A white household robot needs a dark strip round its front wall, so that people see at a glance which way it runs. The wall is slightly conical: its radius is 125 mm at 18 mm above the floor, where the body's rim lies, and 124.5 mm at 55 mm, where the shoulder begins. On each side a shallow groove comes down the wall, starting 69° from the front, and the strip must stay between the two. It bumps into furniture all day and is wiped with a damp cloth. It carries no other load, and 200,000 are needed a year.

The strip has only to look dark and stay on, so it should add next to nothing to the wall that does the bumping. I take black self-adhesive PET film, 0.3 mm thick, cut on a steel-rule die and rolled to the wall. Painting would need a mask on every body.

It covers 136.5° of the 138° between the grooves, about 297 mm along the wall, so no edge bridges a groove and lifts. At 22.5 mm high, centred 37.2 mm above the floor, it keeps about 8 mm from the rim and 6.5 mm from the shoulder. Both ends are half ellipses 14 mm long, because a square corner is where furniture or a cloth would start to peel it.

CAD program (build123d, mm):

```python
"""Band."""

from functools import cache
from math import degrees
from build123d import *

BODY_R = 125
RIM_Z = 18
SHOULDER_R = 124.5
SHOULDER_Z = 55
BAND_Z, BAND_H, BAND_ARC, BAND_NOSE, BAND_T = 37.2, 22.5, 136.5, 14, 0.3


def turned(profile, corners=()):
    """A profile of (radius, z) revolved about z; corners lists (index, fillet radius)."""
    with BuildPart() as body:
        with BuildSketch(Plane.XZ) as section:
            Polygon(*profile, align=None)
            for k, radius in corners:
                fillet(section.vertices().sort_by_distance((*profile[k], 0))[0], radius)
        revolve(axis=Axis.Z)
    return body.part


def wall_r(z):
    return BODY_R + (SHOULDER_R - BODY_R) * (z - RIM_Z) / (SHOULDER_Z - RIM_Z)


@cache
def make_band():
    low, high = BAND_Z - BAND_H / 2, BAND_Z + BAND_H / 2
    straight = BAND_ARC - 2 * degrees(BAND_NOSE / wall_r(BAND_Z))
    with BuildPart() as outline:
        with BuildSketch(Plane.XZ.rotated((0, 0, -90 - straight / 2))):
            Polygon((BODY_R - 5, low), (BODY_R + 5, low), (BODY_R + 5, high), (BODY_R - 5, high), align=None)
        revolve(axis=Axis.Z, revolution_arc=straight)
        for side in (-1, 1):
            with BuildSketch(Plane.XZ.rotated((0, 0, side * straight / 2)).offset(BODY_R - 5)):
                with Locations((0, BAND_Z)):
                    Ellipse(BAND_NOSE, BAND_H / 2)
                split(bisect_by=Plane.YZ, keep=Keep.TOP if side > 0 else Keep.BOTTOM)
            extrude(amount=10)
    with BuildPart() as band:
        add(turned([(wall_r(RIM_Z), RIM_Z), (wall_r(RIM_Z) + BAND_T, RIM_Z), (SHOULDER_R + BAND_T, SHOULDER_Z), (SHOULDER_R, SHOULDER_Z)]))
        add(outline.part, mode=Mode.INTERSECT)
    return band.part


result = make_band()
```
